Inner half of a toy robot's right boot, closed round a wheel drive. Datum: floor, in the seam; x rear, y up, z toward the other boot.

- Outer half: 2.2 x 6.5 tapping screws from this side at (4, 49), (-28, 22.8), (19.6, 34.6), into 4.4 bosses that stand 0.8 past the seam; 1.6 pins, 2 long, at (-41.4, 12), (27.7, 5.8), (19.2, 45).
- Thigh: 12.3 deep, swings 10° each way about (4, 49), bore 7.25; cut away forward of x = -1.9 and below y = 52.6, which leaves room for the link and a boss for its pin.
- Link pin: 3 mm at (-5.5, 47.5), ends at z = 14.
- Drive: 4 mm pegs at (-15.2, 14.0) from z = 11.4 and (17.5, 21.1) from z = 9; wheel 18 across at (10.5, 9), z = 10.3 to 14.1; toe roller 6 across at (-36.2, 3), its arms to z = 6.1.
- Trim pegs, 2.4, in the seam: (-44.4, 6), 9° down; ±2.6 about (-42.5, 18.6), 32° up; ±3.5 about (-15, 44.4), 7° up.

Loads: half of 290 N at the knee and of 360 N at the pin. Room: x = -48 to 34, y to 60, z to 22. 100,000 a year.

ABS, moulded, with a 1.5 wall and everything drawn along z.

The knee needs no pin of its own. The well for the top screw is a tube 6.8 across, and the thigh turns on its outside. The link pin sits in a boss from z = 10. Its lead-in takes 0.4 mm and the pin's chamfer 0.3, so 3.3 mm bears: 180 / (3 x 3.3) = 18 MPa. The top opens to z = 12.5 for the thigh.

Two sockets take the drive's pegs, so the box is located by the boot and needs no screws here. The sole stays 1.3 to 1.4 off the floor and is open only round wheel, gearbox, motor and roller, because each of them hangs lower than its inside face.

Each trim peg gets half a hole in the seam, which needs no slide. Raised knobs, rivets, a collar and a dome over the knee are styling; the highest, a rivet at 20.8, stays inside the limit.

The model, in CadQuery:

```python
"""Boot right inner."""

import math
import cadquery as cq

WALL = 1.5
SKIN_DRAFT = 1.8
RIB_DRAFT = 0.6
TALL = 30  # past the deepest shell
CLEAR_D = 2.4
BOSS_D, WELL_D, TUBE_D, NEST, SEAT = 4.4, 4.7, 6.8, 0.8, 2.3
RIM_PIN_D, RIM_PIN_L, RIM_BOSS_D = 1.6, 2, 3.6  # pins that keep a seam flush far from its screws
LEAD_IN = 0.4
KNEE = (4, 49)
LINK_OFFSET = (-9.5, -1.5)
LINK_PIN_D = 3
LINK_PIN_L = 28
LINK_BOSS_Z = 10
SHIN = (
    (5, -14, 28.5, 17.6, 5), (5.6, -16, 30.1, 19, 5), (7.6, -18, 31, 19.8, 5), (12, -20, 31, 19.9, 5), (19, -21.6, 29.7, 19.1, 5),
    (26, -21.8, 27.3, 17.9, 5), (30, -20.3, 25.9, 17.3, 5), (34, -17.7, 24.6, 16.9, 5), (38, -15.9, 23.6, 16.7, 5), (45, -14.9, 21.9, 16.3, 5),
    (51, -14.2, 21, 15.7, 4.8), (55.3, -13.5, 20.5, 14, 4.6), (57.2, -12.6, 19.7, 12.4, 4.4), (57.8, -10.2, 17.5, 10.3, 4.2),
)
BROW = ((-21.6, 32.4), (-4, 2), (-30, 2), (-30, 32.4))  # the shin ends here, over the toe
FOOT = (  # toward the toe, sole, top, depth, fullness below and above
    (-29.3, 4, 11, 12, (4, 3)), (-28.7, 2.4, 12.6, 14, (4.4, 3)), (-26.3, 1.4, 14, 16, (4.8, 3)), (-19, 1.4, 16, 17.4, (4.8, 3)), (-2, 1.4, 21, 17.8, (4.8, 3.2)),
    (13, 1.4, 26.2, 17.9, (4.8, 3.3)), (21, 1.4, 26.7, 18, (4.8, 3.3)), (28, 1.4, 26.4, 17.8, (5.4, 3.2)), (34.5, 1.3, 24.8, 16.7, (6.5, 3.1)), (39.6, 1.3, 21.9, 14.9, (6.5, 3.2)),
    (42.5, 1.9, 18.8, 13, (5.6, 3.4)), (43.9, 4.2, 15.4, 10.9, (4, 3.5)), (44.4, 6.8, 12, 7.5, 3),
)
CHEEK_R, CHEEK_Z, TOE_BAND = 9.2, (12.5, 16.6), 0.6
TOE_STEPS = ((TOE_BAND, 10.3), (TOE_BAND / 2, 14.2))  # lift, half width
BOOT_SCREWS, BOOT_PINS = (KNEE, (-28, 22.8), (19.6, 34.6)), ((-41.4, 12), (27.7, 5.8), (19.2, 45))
PLATES = {  # place on the seam, tilt, half the peg spacing
    "shin": ((-15, 44.4), 7, 3.5),
    "instep": ((-42.5, 18.6), 32, 2.6),
    "toe": ((-44.4, 6), -9, 0),
}
PLATE_PEG_D = 2.4
MODULE = 0.5
STAGES = ((8, 24), (9, 27), (9, 24), (10, 24))
MOTOR = (25, 15, 20)
MOTOR_FACE, MOTOR_TILT = -12.8, 20  # along its axis from the crown gear's pin; its tail lies low in the toe
CROWN_AT, SECOND_ANGLE, AXLE_AT, ROLLER_AT = (8.6, 22.7), -10, (10.5, 9), (-36.2, 3)  # the tyres carry seven tenths of the weight, and so can drag the rollers round
ROLLER_PIN_L = 10
PLAY = 0.2
WHEEL_D = 18
WHEEL_W = 3.8
WHEEL_Z = 10.3
BOX_WALL = 1.2
BOX_HALF = 7.8
BOX_PEG_D = 4


def polar(centre, reach, angle):
    return centre[0] + reach * math.cos(math.radians(angle)), centre[1] + reach * math.sin(math.radians(angle))


CENTRES = [MODULE * sum(stage) / 2 for stage in STAGES]
SECOND_AT = polar(CROWN_AT, CENTRES[1], SECOND_ANGLE)
MOTOR_BACK, MOTOR_BAY_Y, MOTOR_BAY_Z = MOTOR_FACE - MOTOR[0], MOTOR[1] / 2 + 0.2, MOTOR[2] / 2 + 0.15
BOX_PEGS = (polar(CROWN_AT, MOTOR_FACE - MOTOR[0] / 2, MOTOR_TILT), SECOND_AT)
LINK_FOOT = (KNEE[0] + LINK_OFFSET[0], KNEE[1] + LINK_OFFSET[1])


def slope(angle):
    return math.tan(math.radians(angle))


def span(x0, y0, x1, y1):
    return (x0, y0), (x1, y0), (x1, y1), (x0, y1)


def frame(at, angle=0):
    """A place, turned about Z."""
    return cq.Location(cq.Vector(*at), cq.Vector(0, 0, 1), angle)


def group(*shapes):
    return cq.Workplane().newObject(shapes)


def outline(corners, radius=0, grow=0, z=0):
    """A closed outline through corners (x, y) or (x, y, radius), moved outward by grow."""
    if sum(a[0] * b[1] - a[1] * b[0] for a, b in zip(corners, (*corners[1:], corners[0]))) < 0:
        corners = corners[::-1]
    points, bends, edges = [cq.Vector(c[0], c[1], z) for c in corners], [], []
    for k, (corner, p) in enumerate(zip(corners, points)):
        a, b = (p - points[k - 1]).normalized(), (points[(k + 1) % len(points)] - p).normalized()
        turn, out = math.atan2(a.cross(b).z, a.dot(b)) / 2, cq.Vector(a.y + b.y, -a.x - b.x, 0).normalized()
        r, way = corner[2] if len(corner) > 2 else radius, math.copysign(1, turn)
        r, p = r and max(r + grow * way, 0.1), p + out * (grow / math.cos(turn))
        bends.append((p - a * (r * math.tan(abs(turn))), p - out * (way * r * (1 / math.cos(turn) - 1)), p + b * (r * math.tan(abs(turn)))))
    for (start, middle, end), following in zip(bends, bends[1:] + bends[:1]):
        if (end - start).Length > 1e-6:
            edges.append(cq.Edge.makeThreePointArc(start, middle, end))
        edges.append(cq.Edge.makeLine(end, following[0]))
    return cq.Wire.assembleEdges(edges)


def prism(corners, z0, z1, radius=0, draft=0, grow=0):
    """The outline extruded from z0 to z1; a positive draft narrows it on the way."""
    return cq.Solid.makeLoft([outline(corners, radius, grow, z0), outline(corners, radius, grow - slope(draft) * abs(z1 - z0), z1)], True)


def turned(profile):
    """A profile of (radius, along) revolved about Z."""
    body = cq.Solid.revolve(cq.Face.makeFromWires(outline(profile)), 360.0, cq.Vector(0, 0, 0), cq.Vector(0, -1, 0))
    return body.moved(cq.Location(cq.Vector(0, 0, 0), cq.Vector(1, 0, 0), 90))


def post(at, d, z0, z1=TALL, draft=0):
    """A round of diameter d at z0; a positive draft narrows it toward z1."""
    return turned(((0, z0), (d / 2, z0), (d / 2 - slope(draft) * abs(z1 - z0), z1), (0, z1))).moved(frame(at))


def pin_hole(at, d, z0, z1=TALL):
    """A cored hole of diameter d at its mouth, z0."""
    return post(at, d, z0, z1, RIB_DRAFT)


def blended(rows, step=4):
    """More rows, on curves that pass through the given ones and never overshoot them."""
    gaps = [math.hypot(b[0] - a[0], max(abs(v - u) for u, v in zip(a[1:4], b[1:4]))) for a, b in zip(rows, rows[1:])]
    rates = [[(v - u) / gap for u, v in zip(a, b)] for a, b, gap in zip(rows, rows[1:], gaps)]
    slopes = [rates[0], *([2 * p * q / (p + q) if p * q > 0 else 0 for p, q in zip(a, b)] for a, b in zip(rates, rates[1:])), rates[-1]]
    for a, b, p, q, gap in zip(rows, rows[1:], slopes, slopes[1:], gaps):
        count = math.ceil(gap / step) + 1
        for t in (k / count for k in range(count)):
            yield [(1 + 2 * t) * (1 - t) ** 2 * u + t * (1 - t) ** 2 * gap * r + t * t * (3 - 2 * t) * v + t * t * (t - 1) * gap * s for u, v, r, s in zip(a, b, p, q)]
    yield rows[-1]


def sections(rows, count=24):
    """Points and normals on the arches of a half body. Fullness 2 is an ellipse, 5 nearly square."""
    middle, reach, lean = (rows[0][0] + rows[-1][0]) / 2, (rows[-1][0] - rows[0][0]) / 2, slope(SKIN_DRAFT)
    arches = []
    for y, x0, x1, depth, n0, n1 in blended([(*r[:4], *(r[4] if isinstance(r[4], tuple) else (r[4], r[4]))) for r in rows]):
        arches.append([])
        for k in range(count + 1):
            c, s = math.cos(k * math.pi / count), math.sin(k * math.pi / count) * (0 < k < count)
            n = n1 if c > 0 else n0
            r = (abs(c) ** n + s**n) ** (-1 / n)
            z = depth * r * s
            x = (x0 + x1) / 2 + ((x1 - x0) / 2 - lean * z) * r * c
            arches[-1].append(cq.Vector(x, y - (y - middle) / reach * lean * z, z))

    def tangent(line, k):
        return sum(((b - a).normalized() for a, b in zip(line[max(k - 1, 0) :], line[max(k, 1) : k + 2])), cq.Vector(0, 0, 0))

    def normal(i, k):
        end = (i == len(arches) - 1) - (i == 0)
        n = cq.Vector(0, end, 0) if end else tangent([arch[k] for arch in arches], i).cross(tangent(arches[i], k))
        return cq.Vector(n.x, n.y, n.z * (0 < k < count)).normalized()

    return [[(p, normal(i, k)) for k, p in enumerate(arch)] for i, arch in enumerate(arches)]


def half(rows, grow=0):
    """The half body above Z = 0, lofted along Y through its rows, its skin moved outward by grow."""
    skin = cq.Face.makeSplineApprox([[p + n * grow for p, n in arch] for arch in sections(rows)], tol=0.02, minDeg=3, maxDeg=3)
    rims, ends = ([e for e in skin.Edges() if (e.positionAt(0.5).z < 1e-4) == low] for low in (True, False))
    chords = [cq.Edge.makeLine(e.positionAt(0), e.positionAt(1)) for e in ends]
    loops = [[e, chord] for e, chord in zip(ends, chords)] + [rims + chords]
    caps = [cq.Face.makeFromWires(cq.Wire.assembleEdges(loop)) for loop in loops]
    return cq.Solid.makeSolid(cq.Shell.makeShell([skin, *caps]))


def foot(grow=0):
    return half(FOOT, grow).moved(frame((0, 0), 90))


def bevelled(corners, below, above, bevel=0.6):
    """A stencil along Z whose wall slopes in between two surfaces, each a function of x and y."""
    def ring(grow, height):
        edges = []
        for e in outline(corners, grow=grow).Edges():
            points = [e.positionAt(t) for t in (0, 0.33, 0.67, 1)]
            edges.append(cq.Edge.makeSpline([cq.Vector(p.x, p.y, height(p.x, p.y)) for p in points]))
        return cq.Wire.assembleEdges(edges)

    levels = ((bevel, lambda x, y: -1), (bevel, lambda x, y: below(x, y) - 0.3), (-bevel, lambda x, y: above(x, y) + 0.3), (-bevel, lambda x, y: TALL))
    return cq.Solid.makeLoft([ring(*level) for level in levels], True)


def panel(rows, corners, lift):
    """A raised field with a sloping edge, on the face of a half body."""
    def surface(grow):
        cloud = [((p + n * grow).toTuple(), n.toTuple()) for arch in sections(rows) for p, n in arch if n.z > 0.2]

        def height(x, y):
            near = sorted(cloud, key=lambda c: math.hypot(c[0][0] - x, c[0][1] - y))[:4]
            return sum(p[2] - (n[0] * (x - p[0]) + n[1] * (y - p[1])) / n[2] / 2 for p, n in near) / 4

        return height

    return half(rows, lift).intersect(bevelled(corners, surface(0), surface(lift)))


def tubes(points):
    return [post(p, TUBE_D, 0, draft=-RIB_DRAFT) for p in points]


def wells(points):
    """The way of a screw: a well for its head, a hole, and a nest for the boss."""
    nest, hole, well = BOSS_D / 2 + 0.1, CLEAR_D / 2, WELL_D / 2
    profile = ((0, 0), (nest, 0), (nest, NEST), (hole, NEST), (hole, SEAT), (well, SEAT), (well + slope(RIB_DRAFT) * TALL, TALL), (0, TALL))
    return [turned(profile).moved(frame(p)) for p in points]


def led_hole(at, d, z0, z1=TALL):
    """A straight hole with a lead-in at its mouth, z0."""
    return turned(((0, z0), (d / 2 + LEAD_IN, z0), (d / 2, z0 + math.copysign(LEAD_IN, z1 - z0)), (d / 2, z1), (0, z1))).moved(frame(at))


def rim_bosses(points):
    return [post(p, RIM_BOSS_D, 0, draft=-1) for p in points]


def rim_holes(points):
    return [led_hole(p, RIM_PIN_D + 0.15, 0, RIM_PIN_L + 0.5) for p in points]


def plate_holes(*names):
    """Half of each peg hole, in the seam."""
    hole = cq.Workplane("XY").polyline(span(-3, 0, 3.2, (PLATE_PEG_D + 0.1) / 2)).close().revolve(180, (0, 0, 0), (1, 0, 0)).val()
    holes = []
    for name in names:
        place, tilt, spacing = PLATES[name]
        holes += [hole.moved(frame(place, -tilt) * frame((0, y))) for y in sorted({-spacing, spacing})]
    return holes


def boot_mouths():
    """The opening for the thigh; and for gearbox, wheels and roller in the sole"""
    gap = BOX_WALL + 0.3
    return [
        prism(span(-11.5, 52, 17.9, 64), 0, CHEEK_Z[0], draft=1),
        prism(span(ROLLER_AT[0] - 3.6, -2, -24, 7), 0, ROLLER_PIN_L / 2 + 1.4, draft=1),
        prism(span(-27.6, -2, -17.7, 5), 0, MOTOR_BAY_Z + gap, draft=1),
        prism(span(AXLE_AT[0], -2, 23.4, 4.4), 0, BOX_HALF + gap, draft=1),
        prism(span(AXLE_AT[0] - WHEEL_D / 2 - 0.3, -2, AXLE_AT[0] + WHEEL_D / 2 + 0.6, 7.5), 0, WHEEL_Z + WHEEL_W + 0.5, draft=1),
        *plate_holes("shin", "instep", "toe"),
    ]


def shin(grow=0):
    return half(SHIN, grow).cut(prism(BROW, 0, TALL, draft=-1.5, grow=-grow))


def boot_skin():
    top = CHEEK_Z[1]
    collar = prism(((-23.5, 30), (-17, 30), (-3, 6.2), (-10.6, 6.2), (-21.4, 21.5, 12)), -1, TALL, draft=1)
    rivet = turned(((0, -1.5), (2.6, -1.5), (2, 0.5, 0.5), (1.2, 0.6), (0.8, 1.1), (0, 1.1)))
    cheek = turned(((0, 8), (CHEEK_R, 8), (CHEEK_R - 0.2, top - 2.2, 2), (7.2, top), (0, top)))
    field = panel(FOOT, ((18.4, 34.4, 2.4), (6.4, 32, 1.2), (6.4, 19, 1.2), (18.4, 26, 2.4)), 0.5)
    skin = cq.Workplane(obj=foot())
    for lift, width in TOE_STEPS:
        skin = skin.union(group(foot(lift).intersect(prism(span(-50, 1.4 + lift, lift - 21, 32), 0, width, draft=2))))
    return (
        skin.union(group(foot(0.8).intersect(collar)))
        .union(group(field.moved(frame((0, 0), 90))))
        .union(group(shin(), rivet.moved(frame((4, 13, 19.7))), rivet.moved(frame((-29.8, 14.6, 17.7)))))
        .union(group(cheek.moved(frame(KNEE))))
    )


def boot_cavity(posts):
    sockets = [post(p, BOX_PEG_D + 2.4, z + 0.1, draft=-1).cut(pin_hole(p, BOX_PEG_D + 0.15, z)) for p, z in zip(BOX_PEGS, (MOTOR_BAY_Z + BOX_WALL, BOX_HALF + BOX_WALL))]
    cheek_room = turned(((0, 7), (CHEEK_R - WALL, 7), (CHEEK_R - WALL - 0.2, 13.6), (5.2, 16.2), (0, 16.2)))
    return (
        cq.Workplane(obj=foot(-WALL))
        .union(group(shin(-WALL), motor_bay(BOX_WALL + PLAY)))
        .union(group(cheek_room.moved(frame(KNEE))))
        .cut(group(*sockets, post(LINK_FOOT, LINK_PIN_D + 2.6, LINK_BOSS_Z, draft=-1), *rim_bosses(BOOT_PINS), *posts))
    )


def knob(at, r, top):
    return turned(((0, 16), (r, 16), (r - 0.2, top, 1.1), (0, top))).moved(frame(at))


def make_boot_right_inner():
    knee_dome = turned(((0, 15), (7, 15), (6.8, 17.5, 0.8), (5.3, 17.9), (5, 18.4, 0.3), (3, 18.9, 3), (0, 18.9))).moved(frame(KNEE))
    knobs = [knob((0, 28.3), 4.7, 19.9), knob((7.6, 30.6), 4.2, 19.3)]
    posts = tubes(BOOT_SCREWS)
    thigh_mouth, *mouths = boot_mouths()
    return (
        boot_skin()
        .union(group(knee_dome, *knobs))
        .cut(boot_cavity(posts))
        .cut(group(thigh_mouth.cut(*posts)))
        .cut(group(*mouths, led_hole(LINK_FOOT, LINK_PIN_D + 0.03, LINK_BOSS_Z, LINK_PIN_L / 2 + 0.2)))
        .cut(group(*wells(BOOT_SCREWS), *rim_holes(BOOT_PINS)))
    )


def motor_bay(grow=0):
    bay = prism(span(MOTOR_BACK - 0.2, -MOTOR_BAY_Y, MOTOR_FACE + 0.1, MOTOR_BAY_Y), 0, MOTOR_BAY_Z + grow, 0.3, RIB_DRAFT, grow)
    return bay.moved(frame(CROWN_AT, MOTOR_TILT))


result = make_boot_right_inner()
```
